This is the core of a hand screw that presses a rod into its seat on a laboratory holder. All distances run along its axis from the outer face of the holder's boss.

**Inward:** the boss is stainless steel, tapped M8 × 1.25 over 11 mm. The near side of the smallest rod, 6 mm, lies 38.1 mm in. Behind it is a 90° V with its root 45.3 mm in, which the tip must not touch when the screw is run home empty.

**Outward:** a phenolic knob is moulded round the end. Its hub is about 20 mm across and runs from 2 to 17 mm out. A socket 10.5 mm wide and 2.5 mm deep opens towards the boss. No resin may reach the thread.

The hand gives up to 2 N·m, which makes 1,560 N of thrust. It gets wet and is wiped with ethanol. Quantity: 40,000 a year.

Stainless steel 304 suits the wet bench, but it can gall in the stainless boss, so the thread gets a trace of PTFE grease before it is turned in. At 40,000 a year I cold head it from wire and roll the thread; turning from 12 mm bar would waste about half the metal.

- **Tip:** 40 mm in, flat, with a 1 mm chamfer. That passes the smallest rod's near side by 1.9 mm and still clears the V's flanks by about 1.6 mm.
- **Shoulder:** 10 mm across, starting 2.5 mm out, level with the socket's floor. Its plain face seats on the mould's core and keeps resin off the thread.
- **Thread end:** 0.5 mm outside the boss, which leaves 2 mm for run-out before the shoulder.
- **Head:** a hexagon 11 mm across flats and 5 mm thick, with corners blunted to 12 mm. The flats carry the torque, the underside stops the knob from pulling off, and the blunt corners leave almost 4 mm of hub wall.

Head and shoulder take about 27 mm of 7 mm wire, over three diameters, so the heading needs several blows.

The part in build123d (millimetres):

```python
"""Stud."""

from build123d import *

THREAD = 8
STUD_OUT, TIP_CHAMFER = 40, 1  # the flat tip stays clear of the flanks when closed
HEAD_D, HEAD_AF, HEAD_Z, HEAD_H = 12, 11, 9, 5  # blunt-cornered hexagon that keys the knob
SHOULDER_D, SHOULDER_Z = 10, 2.5  # its plain face shuts the knob's mould and keeps resin off the thread

with BuildPart() as stud:
    with BuildSketch(Plane.XY.offset(HEAD_Z)):
        Circle(HEAD_D / 2)
        RegularPolygon(HEAD_AF / 2, 6, major_radius=False, mode=Mode.INTERSECT)
    extrude(amount=HEAD_H)
    with BuildSketch(Plane.XY.offset(HEAD_Z)):
        Circle(SHOULDER_D / 2)
    extrude(amount=SHOULDER_Z - HEAD_Z)
    with BuildSketch(Plane.XY.offset(SHOULDER_Z)):
        Circle(THREAD / 2)
    extrude(amount=-SHOULDER_Z - STUD_OUT)
    chamfer(stud.edges().sort_by(Axis.Z)[0], TIP_CHAMFER)

result = stud.part
```
